A welding positioner must lead 200 A from its turning side to a fixed brush, past an oil-filled reducer on each of its two axes, with one part that serves both. Measured from the reducer's output face, a 10 mm thick brass collar with a 59.92 mm bore brings the current in at −12 to −2 mm, shrunk on. The reducer's bore is 70 mm. A lip seal for a 65 mm shaft sits at 108 to 116 mm on one axis and at 235.6 to 243.6 on the other, with a plain bush of 65.2 mm bore just behind it. The 30 mm wide brush is centred at 254 or 283 mm, and there is room up to 310. On one axis motor wires pass inside, in a liner 47.9 mm across. Speed is 25 rpm at most; 200 a year.

Copper would conduct better, but seal and brush would wear it. Steel is good enough: the smallest section, 60 outside and 48 inside, has 1,018 mm², so 200 A is 0.2 A/mm². I take drawn C45 tube, sawn to length, so only the bore, the ends and the ground faces need work. As drawn, the bore can be some tenths of a millimetre off, too much for a liner with 0.1 mm of play, so the tube is bought with a smaller bore and bored to 48.0 to 48.1 mm.

The outside is 65 mm for seal, bush and brush, with a 2.5 mm gap to the reducer. It keeps this size along its length, since the two axes put their seals in different places. The tracks are hardened and ground.

At the rear a 60 mm seat, 10 long, takes the collar against a shoulder at −2 mm. Seat, shoulder and tracks are ground in one set-up, so the collar runs true with the brush. The front end, at 304 mm, is bevelled at 30° by 2 mm on the radius to lead the seal on, and the bevel begins beyond the brush. The 48 mm bore takes the liner.

The model, in build123d:

```python
"""Current shaft. Leads the welding current past the reducer's bearings; the one on the tilt axis also guides the table motor's wires."""

from math import hypot, radians, tan
from build123d import *

TOP = Location()
RIGHT = Location(Plane.XZ)
SEAL_LEAD = (2, 4)  # the lead-in of a seal's track, on the radius: DIN 3760; the second value, a length, is not used here, since the bevel's 30 degrees set it
INSULATION = 2
CURRENT_SHAFT = (65, 48, 304, 112)
SHAFT_COLLAR = 10
COLLAR_SEAT = 60
COLLAR_BACK = -INSULATION - SHAFT_COLLAR


def chamfered(points):
    """Corners (u, v, size) without repeats; a negative size becomes a chamfer, a positive one stays as a radius."""
    points = [(*p, 0)[:3] for k, p in enumerate(points) if tuple(p[:2]) != tuple(points[k - 1][:2])]
    out = []
    for before, (u, v, size), after in zip(points[-1:] + points, points, points[1:] + points[:1]):
        if size >= 0:
            out.append((u, v, size))
        else:
            out += [(u - size * (a - u) / hypot(a - u, b - v), v - size * (b - v) / hypot(a - u, b - v), 0) for a, b, _ in (before, after)]
    return out


def outline(points):
    """A sketch through corners with their radii and chamfers."""
    points = chamfered(points)
    if sum(a[0] * b[1] - a[1] * b[0] for a, b in zip(points, points[1:] + points[:1])) < 0:
        points.reverse()
    with BuildSketch() as sketch:
        Polygon(*[p[:2] for p in points], align=None)
        for u, v, r in points:
            if r:
                fillet(sketch.vertices().sort_by_distance((u, v, 0))[0], r)
    return sketch.sketch


def spin(profile, at=TOP, mode=Mode.ADD):
    """Revolves corners (radius, height) about the normal of "at"."""
    revolve(at * RIGHT * outline(profile), Axis(at.position, Plane(at).z_dir), mode=mode)


def turned(profile):
    with BuildPart() as piece:
        spin(profile)
    return piece.part


outside, bore, length, _ = CURRENT_SHAFT

result = turned([(bore / 2, COLLAR_BACK), (COLLAR_SEAT / 2, COLLAR_BACK), (COLLAR_SEAT / 2, -INSULATION), (outside / 2, -INSULATION),
               (outside / 2, length - SEAL_LEAD[0] / tan(radians(30))), (outside / 2 - SEAL_LEAD[0], length), (bore / 2, length)])
```
